The pelvis of a walking robot carries a 20 kg upper body on two legs. This part is the core between its front and rear plates. Datum: midway between the hips at hip height; x sideways, y fore and aft, z up, in mm.

- Plates at y ±50; their M4 screws enter at x ±78, z 121 and x 0, z 70.5. Two M6 handle nuts, 11.5 across corners, stand inside the front plate (y -50) at x ±52, z 138; their screws reach 8 inward.
- Two motor mounts, 100 × 84 (31 inward and 53 outward of the line), seat square to lines rising inward at 45° from x ±115, 124 up each line. Their M5 screws lie at y ±40, 45 outward across the line. Each pushes up its line with 280 N.
- Six M4 screw heads, 4 high, stand on Ø60 behind each mount.
- A 76 × 76 circuit board enters from above; underside z 112, M3 at (±30, ±28).
- Bars of 14 × 20 run fore and aft at x ±76, z 140, each with an M8 eye from above.
- A rack stands on z 155, M3 at (±43, ±26).
- Two pairs of supply leads hang from the board through the V at y -27, each with an XT60 socket, 16.6 × 9.2 in its sleeve.
- A heat spreader, 47 wide, lies under the board from z 96.5 to 106.5 and runs from plate to plate.
- Indoors. Ten a year.

Slanted seats, a deep bay and bosses at several heights would take many set-ups to mill. At ten a year the frame is sintered from PA12, with metal inserts for every thread.

The two mount seats form a V, so the robot's weight presses the mounts into the frame. The web behind them is 8 mm thick. Its recesses clear the motor screws' heads, and a Ø36 vent opens behind each motor. The M5 inserts need 11 mm of depth, so they sit in the thick cheeks outside the bay. Their bores reach up to z 129.4. A bay's ledge at z 130 would leave only 0.6 mm over them, too thin a skin to sinter soundly and press an insert against. The ledge therefore lies at z 131.5, which leaves 2.1 mm of skin, and 0.7 mm of room under the handle's nuts, whose corners reach down to z 132.2.

The bay is 81 mm wide at the board's underside and 88 mm from z 116 up, and widens to 122 mm above z 131.5, where leads turn outward. The 8 mm deck has a 78 × 90 mm opening, so the board comes out upward without disturbing the plates. The board stands on four stepped bosses that rise from the V.

Slots with 0.15 mm play a side take the two bars. The eyes pull on those bars, not on the nylon.

The model, in build123d:

```python
"""Pelvis frame. Deck, two cheeks, and the V that takes the hip mounts."""

import math
from typing import NamedTuple
from build123d import *

HIP_X = 115
CANT = 45  # the hip pitch axes lean so far below level
THREAD_PITCH = {2.5: 0.45, 3: 0.5, 4: 0.7, 5: 0.8, 6: 1.0, 8: 1.25}
CLEAR = {2.5: 2.9, 3: 3.4, 4: 4.5, 5: 5.5, 6: 6.6, 8: 9.0}
INSERT_LENGTH = {2.5: 4, 3: 5, 4: 8, 5: 10}
PRINT_GAP = 0.3  # play round a printed piece


class Actuator(NamedTuple):
    """A bought joint actuator: z runs along its axis, from the output face at 0 back to -length."""

    code: str
    gearing: str
    ratio: int
    d: float
    length: float
    grams: int
    stator: tuple  # diameter, stack
    boss: tuple  # the output's diameter, and how far it stands out of the case
    case_bolts: tuple  # thread, circle radius
    output_bolts: tuple
    sockets: float  # degrees to each side on the rim; 0: in the rear face
    torque: tuple  # N m rated, peak
    speed: int  # degrees a second


PITCH = Actuator("EC-A6416-P2-25", "planetary", 25, 88, 67.5, 805, (64, 16), (54, 7), (4, 30), (5, 18), 90, (40, 120), 720)
PELVIS_TOP = 155
PELVIS_BOTTOM = 34
PLATE_X = 84
PLATE_FOOT_X = 18
PELVIS_Y = 50
FRAME_X, FRAME_BEVEL = 92, 9
DECK_T = 8
BAY_X = 44  # half width of the power board's bay
BAY_LEDGE = (61, 131.5)  # where the bay widens: x, z; between the mounts' inserts and the handle's nuts
SUPPLY_WAY = (10.5, 24, -27)  # a slot in the V that lets an XT60 socket through: width, length, y
WEB_VENT = 36
CORNER_SCREWS = [(s * 78, z) for s in (1, -1) for z in (142, 121)]
CHEEK_HOLES = [(86.8, 3, 6), (90, 2.5, 9)]  # two columns in each bevel: x, diameter, depth
MIDDLE_SCREW_Z = 70.5
EYE_X = 76
EYE_BOSS = 6
EYE_BOSS_D = 24
EYE_BAR, EYE_BAR_Z = (14, 20), 140  # each eye is screwed into a bar between the two plates
SIDE_SCREW_Y = 34
MOUNT_FROM = 111  # the hip mount, up the pitch axis
MOUNT_T = 13
MOUNT_SPAN = (-31, 53)
WEB_T = 8
MOUNT_SCREWS = [(s * 40, 45) for s in (1, -1)]
CABLE_NOTCH, CABLE_NOTCH_ACROSS, DECK_WAY = (20, 8.5), 4, (121, 37)
TETHER_CLAMP_AT = (-54, 142)
TETHER_CLAMP_SCREW = 11
POWER_BOARD = (76, 76)
POWER_BOARD_Z = 112
POWER_BOARD_HOLES = (30, 28)
POWER_BOSS = [(8, 0), (12, 3.5)]  # its bosses' two steps: diameter, depth under the board
RACK_FEET = [(a * 43, b * 26) for a in (1, -1) for b in (1, -1)]


def ring_of(radius, first=0, count=6):
    return [(radius * math.cos(a), radius * math.sin(a)) for a in (math.radians(first + 360 * k / count) for k in range(count))]


def corners(x, y):
    return [(a * x, b * y) for a in (1, -1) for b in (1, -1)]


def facing(way, at):
    """The plane of a face that looks along way; its x and y are the two other axes, in their order."""
    sign, axis = (1 if way[0] == "+" else -1), "xyz".index(way[1])
    normal = Vector(*[sign * (k == axis) for k in range(3)])
    across = Vector(0, 1, 0) if axis == 0 else Vector(1, 0, 0)
    up = Vector(0, 1, 0) if axis == 2 else Vector(0, 0, 1)
    return Flank(normal * sign * at, across, up, normal)


class Flank(NamedTuple):
    """A flat side of a piece, with the two directions in which its points are given."""

    origin: Vector
    across: Vector
    up: Vector
    normal: Vector

    def spots(self, points, below=0):
        return [
            Plane(self.origin + self.across * u + self.up * v - self.normal * below, self.across, self.normal).location
            for u, v in points
        ]


class Holes(NamedTuple):
    """A pattern of holes in a face; d is the thread's size where they are tapped."""

    name: str
    face: Flank
    points: list
    d: float
    depth: float
    blind: bool = False
    tapped: bool = False
    reamed: bool = False
    counter: tuple = None  # diameter, depth
    sink: float = None

    @property
    def core(self):
        return round(self.d - THREAD_PITCH[self.d] + 1e-6, 1) if self.tapped else self.d

    @property
    def drilled(self):
        return self.depth + (2 * THREAD_PITCH[self.d] if self.tapped and self.blind else 0)


def turned(profile):
    """A solid of revolution about z, from (radius, z) points."""
    return Solid.revolve(Face(Wire.make_polygon([(r, 0, z) for r, z in profile])), 360, Axis.Z)


def drill(*patterns):
    """Cuts hole patterns from the piece that is being built."""
    for h in patterns:
        r = h.d / 2
        if h.counter:
            mouth = [(h.counter[0] / 2, 0), (h.counter[0] / 2, -h.counter[1]), (r, -h.counter[1])]
        else:
            mouth = [(h.sink / 2, 0), (r, r - h.sink / 2)] if h.sink else [(r, 0)]
        foot = [(r, -h.depth)] + ([(h.core / 2, -h.depth), (h.core / 2, -h.drilled)] if h.drilled > h.depth else [])
        tool = turned([(0, 0), *mouth, *foot, (0, -h.drilled - 0.3 * h.core * h.blind)])
        add([spot * tool for spot in h.face.spots(h.points)], mode=Mode.SUBTRACT)


def insert_seats(face, points, thread, beyond=3):
    return Holes("inserts", face, points, thread + 1, INSERT_LENGTH[thread] + beyond)


def slab(sketch, way, start, end, mode=Mode.ADD):
    """Extrudes an outline along the axis way ("x", "y" or "z") from start to end; it is drawn in the two other axes."""
    plane, sign = {"x": (Plane.YZ, 1), "y": (Plane.XZ, -1), "z": (Plane.XY, 1)}[way]
    return extrude(plane.offset(sign * start) * sketch, end - start, dir=plane.z_dir * sign, mode=mode)


def discs(d, points=((0, 0),)):
    with BuildSketch() as sketch:
        with Locations(*points):
            Circle(d / 2)
    return sketch.sketch


def pads(width, height, radius=0, points=((0, 0),), turn=0):
    with BuildSketch() as sketch:
        with Locations(*points):
            RectangleRounded(width, height, radius, rotation=turn) if radius else Rectangle(width, height, rotation=turn)
    return sketch.sketch


def outline(points):
    """A polygon; a third number rounds that corner."""
    with BuildSketch() as sketch:
        with BuildLine():
            Polyline(*[p[:2] for p in points], close=True)
        make_face()
        for x, y, *radius in points:
            if radius:
                fillet(sketch.vertices().sort_by_distance((x, y, 0))[0], radius[0])
    return sketch.sketch


def both_sides(points):
    """A right half, with its mirror image after it."""
    return points + [(-p[0], *p[1:]) for p in reversed(points)]


def on_pitch_axis(along, across):
    """x and z in the pelvis of a point so far up the left pitch axis, and so far outward across it."""
    c, s = math.cos(math.radians(CANT)), math.sin(math.radians(CANT))
    return HIP_X - along * c + across * s, along * s + across * c


def pitch_plane(along, side=1):
    """Square to a pitch axis: z points up the axis into the pelvis, y outward across it."""
    x, z = on_pitch_axis(along, 0)
    return Plane((side * x, 0, z), (0, -side, 0), (-side * math.cos(math.radians(CANT)), 0, math.sin(math.radians(CANT))))


def plane_face(plane, flipped=False):
    return Flank(plane.origin, plane.x_dir, plane.y_dir, -plane.z_dir if flipped else plane.z_dir)


EYE_BAR_SCREW, *FRAME_INSERTS = CORNER_SCREWS[0], *CORNER_SCREWS[1::2], (0, MIDDLE_SCREW_Z)
SIDE_SCREWS = [(s * SIDE_SCREW_Y, z) for s in (1, -1) for _, z in CORNER_SCREWS[:2]]  # spare mounting points
SHOULDER_Z = PELVIS_BOTTOM + PLATE_X - PLATE_FOOT_X
PLATE_EDGE = pitch_plane(0).to_local_coords(Vector(PLATE_X, 0, SHOULDER_Z)).Z


def eye_bar_outline(gap=0):
    return pads(EYE_BAR[0] + 2 * gap, EYE_BAR[1] + 2 * gap)


MOUNT_BACK = MOUNT_FROM + MOUNT_T


def cable_notches():
    width, depth = CABLE_NOTCH
    return pads(2 * depth, width, 4.5, [(s * PELVIS_Y, CABLE_NOTCH_ACROSS) for s in (1, -1)])


def web_z(along, x):
    """The height at x of the plane that cuts the left pitch axis square, so far up."""
    x0, z0 = on_pitch_axis(along, 0)
    return z0 + (x - x0) / math.tan(math.radians(CANT))


edge, end, tip = PLATE_EDGE, MOUNT_SPAN[1] + 0.5, 2.8
half = [
    (tip, web_z(MOUNT_BACK, tip)), on_pitch_axis(MOUNT_BACK, end), on_pitch_axis(edge, end), (FRAME_X, web_z(edge, FRAME_X)),
    (FRAME_X, PELVIS_TOP, 5)
]
inner, deck, (clamp_x, clamp_z) = MOUNT_BACK + WEB_T, PELVIS_TOP - DECK_T, TETHER_CLAMP_AT
wall = [
    (8, web_z(inner, 8), 3), (BAY_X, web_z(inner, BAY_X)), (BAY_X, BAY_LEDGE[1], 3), (*BAY_LEDGE, 3), (BAY_LEDGE[0], deck, 3)
]
with BuildPart() as bay:
    slab(outline(both_sides(wall)), "y", -PELVIS_Y, PELVIS_Y)
    for d, under in POWER_BOSS:
        slab(discs(d, corners(*POWER_BOARD_HOLES)), "z", 0, POWER_BOARD_Z - under, Mode.SUBTRACT)
with BuildPart() as frame:
    slab(outline(both_sides(half)), "y", -PELVIS_Y, PELVIS_Y)
    slab(
        outline(
            both_sides(
                [
                    (PLATE_X, -PELVIS_Y), (FRAME_X + 1, FRAME_BEVEL - PELVIS_Y), (FRAME_X + 1, PELVIS_Y - FRAME_BEVEL),
                    (PLATE_X, PELVIS_Y)
                ]
            )
        ),
        "z", 0, PELVIS_TOP, Mode.INTERSECT
    )
    # The power board's bay, and the openings that its leads go through
    add(bay.part, mode=Mode.SUBTRACT)
    slab(pads(POWER_BOARD[0] + 2, POWER_BOARD[1] + 14, 3), "z", deck - 1, PELVIS_TOP, Mode.SUBTRACT)
    slab(pads(*DECK_WAY, 4, [(0, 1)]), "z", deck - 1, PELVIS_TOP, Mode.SUBTRACT)
    slab(pads(*SUPPLY_WAY[:2], 1.5, [(0, SUPPLY_WAY[2])]), "z", PELVIS_BOTTOM, POWER_BOARD_Z, Mode.SUBTRACT)
    # Bosses for the lifting eyes
    slab(discs(EYE_BOSS_D, [(s * EYE_X, 0) for s in (1, -1)]), "z", PELVIS_TOP, PELVIS_TOP + EYE_BOSS)
    for side in (1, -1):
        seat = plane_face(pitch_plane(MOUNT_BACK, side), flipped=True)
        drill(
            Holes("room for screw heads", seat, ring_of(PITCH.case_bolts[1]), 9, 4.8),
            Holes("vent", seat, [(0, 0)], WEB_VENT, WEB_T + 4)
        )
        drill(insert_seats(seat, MOUNT_SCREWS, 5, 1))
        extrude(
            pitch_plane(MOUNT_BACK, side) * cable_notches(), WEB_T + 1, dir=pitch_plane(0, side).z_dir, mode=Mode.SUBTRACT
        )
        way = "+" if side > 0 else "-"
        slab(Pos(side * EYE_X, EYE_BAR_Z) * eye_bar_outline(PRINT_GAP / 2), "y", -PELVIS_Y, PELVIS_Y, Mode.SUBTRACT)
        drill(insert_seats(facing(way + "y", side * PELVIS_Y), FRAME_INSERTS, 4))
        for out, d, depth in CHEEK_HOLES:
            column = [(math.copysign(out, x), z + 2) for x, z in CORNER_SCREWS]
            drill(Holes("cheek holes", facing(way + "y", side * PELVIS_Y), column, d, depth))
        drill(insert_seats(facing(way + "x", side * FRAME_X), SIDE_SCREWS, 4, 2))
    slab(discs(CLEAR[8], [(s * EYE_X, 0) for s in (1, -1)]), "z", EYE_BAR_Z, PELVIS_TOP + EYE_BOSS, Mode.SUBTRACT)
    drill(
        Holes("room for a screw's tip", facing("+y", PELVIS_Y), [(clamp_x - TETHER_CLAMP_SCREW, clamp_z)], CLEAR[4], 2),
        insert_seats(facing("+z", PELVIS_TOP), RACK_FEET, 3),
        insert_seats(facing("+z", POWER_BOARD_Z), corners(*POWER_BOARD_HOLES), 3)
    )

result = frame.part
```
